Each head cover of an air cylinder plugs into the tube with a spigot, and this ring seals the joint. The bore is 25 mm, but it isn't quite round: a steel belt closes a slot along its top, and the belt's underside cuts the bore as a flat, 11.64 from the axis. The seal must close on that flat as well and press the belt onto its seat.

The spigot is 24.75 in diameter, with a groove 3.2 wide and a round root of 21. The ring is pushed in past a lead-in at the tube's end and then stays still. It sees air at up to 0.8 MPa with short peaks of 1.45, grease, and 5 to 60 °C. With two in each cylinder, we use 40,000 a year.

A plain O-ring would have to stretch into the corners where the flat meets the bore. A moulded NBR ring can have the flat from the start.

Its section is 2.4 mm square before bevelling, in a gap of (25 - 21) / 2 = 2.0 mm, so it is squeezed by 17%, and by 26% at the middle of the flat, where it is thinner. It stands out 0.2 mm beyond the bore and equally beyond the belt's flat, which presses the belt up. The groove is 0.8 mm wider than the ring and gives the squeezed rubber room.

Bevels 0.9 mm long and 0.4 mm deep at all four corners leave a sealing land 0.6 mm wide, and help the ring past the tube's lead-in. Compression moulding suits the shape. The mould parts at the edge of the sealing faces, so no flash lies across them.

The part in OpenSCAD (millimetres):

```openscad
// Tube gasket. A ring with a bevelled bead outside and inside; its flat presses the seal belt onto its seat.

$fn = 96;
eps = 0.01;

BORE = 25;
AXIS_Z = 19;
BELT_SEAT_W = 9.1;
BELT_Z = AXIS_Z + sqrt(pow(BORE, 2) - pow(BELT_SEAT_W, 2)) / 2;
BORE_FLAT = AXIS_Z + BORE / 2 - BELT_Z;  // the belt's underside is a chord of the bore; seals, rings, pistons and spigots have this flat
GASKET_ROOT = 21;
GASKET_CORD = 2.4;
GASKET_BEVEL = [0.9, 0.4];

middle = (BORE + GASKET_ROOT) / 4;
half = GASKET_CORD / 2;
lead = GASKET_BEVEL[0];
drop = GASKET_BEVEL[1];
bead_side = [[half - drop, -half], [half, lead - half], [half, half - lead], [half - drop, half]];

module bead() {
    polygon(concat(
        [for (p = bead_side) [middle + p[0], p[1]]],
        [for (i = [len(bead_side) - 1 : -1 : 0]) [middle - bead_side[i][0], bead_side[i][1]]]
    ));
}

// Everything beyond the bore's flat, toward +Y; the flat carries the bead's bevels.
module beyond_flat() {
    flat = middle - BORE_FLAT;
    edge = flat + half - drop;
    rotate([90, 0, 90])
        linear_extrude(height = BORE, center = true)
            polygon(concat(
                [[edge, -half - eps]],
                [for (p = bead_side) [flat + p[0], p[1]]],
                [[edge, half + eps], [BORE, half + eps], [BORE, -half - eps]]
            ));
}

difference() {
    rotate_extrude() bead();
    beyond_flat();
}
```
